A wagon's front wheels turn in a trough between two cross beams, and this is the inner one, fitted between the webs of two side beams 3,400 mm apart whose undersides and tops lie at heights 0 and 300. Measured from its mid-length, its underside and its trough face, two bearing supports a side meet that face at 1,245 and 1,495 out and 50 to 75 high, each pushing up with 7 kN against 14 kN of post load coming down at 1,590; two cross-wheel mounts meet the same face at 650 left and 950 right, 195 to 210 high; from below come two M16 keel bolts, 40 either side and 55 behind the face, and three M12 guard bolts a side at 1,310, 1,490 and 1,670 out, 40 behind it. A 6 mm cable crosses at 1,665 right, 270 high; one is needed a year, for a wet hall.

The trough side must be flat for the bearing supports, and the bolts need a ledge behind it. A channel gives both: its back faces the trough and its flanges point away. A closed tube would hide the keel bolts' nuts.

The section is a UPE 300, drawn as 300 × 100 with an even 12 wall, in S355, sawn square to 3,400. A plain U 300 won't do: its flanges slope 8 % inside, and the keel bolts' nuts would sit askew. The post stands outboard of the bearings, which bends the beam with 14 × 0.345 − 7 × 0.25 = 3.1 kNm. Against 472,000 mm³ that is 7 MPa; the depth comes from the side beams, not from stress.

The lower flange is tapped M12 for the guards, so they come off from below without nuts. The keel bolts pass through 17.5 holes. The cable has a 20 hole, which takes a grommet.

The part in build123d (millimetres):

```python
"""Front inner beam. Its origin is on the trough face at mid-length and mid-height, 150 over the underside.
Y is up, Z points away from the trough, and right, as seen from the trough, is -X."""

from collections import namedtuple
from math import radians, tan
from build123d import *

HANGING = (Align.CENTER, Align.CENTER, Align.MAX)
ON_EDGE = (Align.CENTER, Align.MIN)
Bore = namedtuple("Bore", "at along d depth pitch sink blind reamed", defaults=(0, 0, False, False))
UP = (0, 0, 1)
PITCH = {5: 0.8, 6: 1, 8: 1.25, 12: 1.75, 16: 2, 19: 2.5, 20: 2.5, 24: 3}
CLEAR = {5: 5.5, 6: 6.6, 8: 9, 12: 13.5, 16: 17.5, 20: 22, 24: 26}  # ISO 273, medium
RUN_OUT = 3  # pitches of core hole below a blind thread
CABLE_HOLE = 20  # takes a grommet
TRACK_T = 20
WIDTH = 3600
CHANNEL_H, FLANGE, CHANNEL_T = 300, 100, 12  # UPE 300 with one even wall
BASE_Z = TRACK_T + 160
WEB_Z = BASE_Z + CHANNEL_H / 2
SIDE_X = WIDTH / 2 - FLANGE  # back of a side channel
WHEEL_D, TYRE_ROOM = 280, 10  # the room before and behind each tyre
TROUGH = WHEEL_D + 2 * TYRE_ROOM  # between the backs of the two end channels
CONDUIT_Z = 450
WEB_HOLE_X = 1665
KEEL_BOLT_Y = TROUGH / 2 + 55
KEEL_BOLT_OUT = 100
KEEL_BOLT_IN = 40
GUARD_X = 1490
GUARD_BOLT_Y = TROUGH / 2 + 40
GUARD_PITCH = 180
GUARD_BOLT_XS = [s * (GUARD_X + k * GUARD_PITCH) for s in (-1, 1) for k in (-1, 0, 1)]
GUARD_TAPS = [Bore((x, -CHANNEL_H / 2, GUARD_BOLT_Y - TROUGH / 2), (0, 1, 0), 12, CHANNEL_T, PITCH[12]) for x in GUARD_BOLT_XS]
FRONT_BEAM_HOLES, INNER_HOLES = (
    GUARD_TAPS + [Bore((s * x, -CHANNEL_H / 2, KEEL_BOLT_Y - TROUGH / 2), (0, 1, 0), CLEAR[16], CHANNEL_T) for s in (-1, 1)]
    for x in (KEEL_BOLT_OUT, KEEL_BOLT_IN))
FRONT_INNER_HOLES = INNER_HOLES + [Bore((-WEB_HOLE_X, CONDUIT_Z - WEB_Z, 0), UP, CABLE_HOLE, CHANNEL_T)]


def channel():
    """The chassis channel, its back on the X axis and its flanges toward +Z."""
    with BuildSketch(Plane.YZ) as section:
        Rectangle(CHANNEL_H, FLANGE, align=ON_EDGE)
        with Locations((0, CHANNEL_T)):
            Rectangle(CHANNEL_H - 2 * CHANNEL_T, FLANGE, align=ON_EDGE, mode=Mode.SUBTRACT)
    return section.sketch


def drill(holes):
    """Cuts a list of holes; a blind thread has its core hole and drill point below it."""
    for hole in holes:
        with Locations(Plane(hole.at, z_dir=-Vector(hole.along))):
            Hole(hole.d / 2, hole.depth)
            if hole.sink:
                Cone(0, hole.sink / 2, hole.sink / 2, align=HANGING, mode=Mode.SUBTRACT)
            if hole.blind:
                core, deep = (hole.d - hole.pitch) / 2, hole.depth + RUN_OUT * hole.pitch
                Hole(core, deep)
                with Locations((0, 0, -deep)):
                    Cone(0, core, core * tan(radians(31)), align=HANGING, mode=Mode.SUBTRACT)


holes = FRONT_INNER_HOLES

with BuildPart() as beam:
    extrude(channel(), amount=SIDE_X, both=True)
    drill(holes)

result = beam.part
```
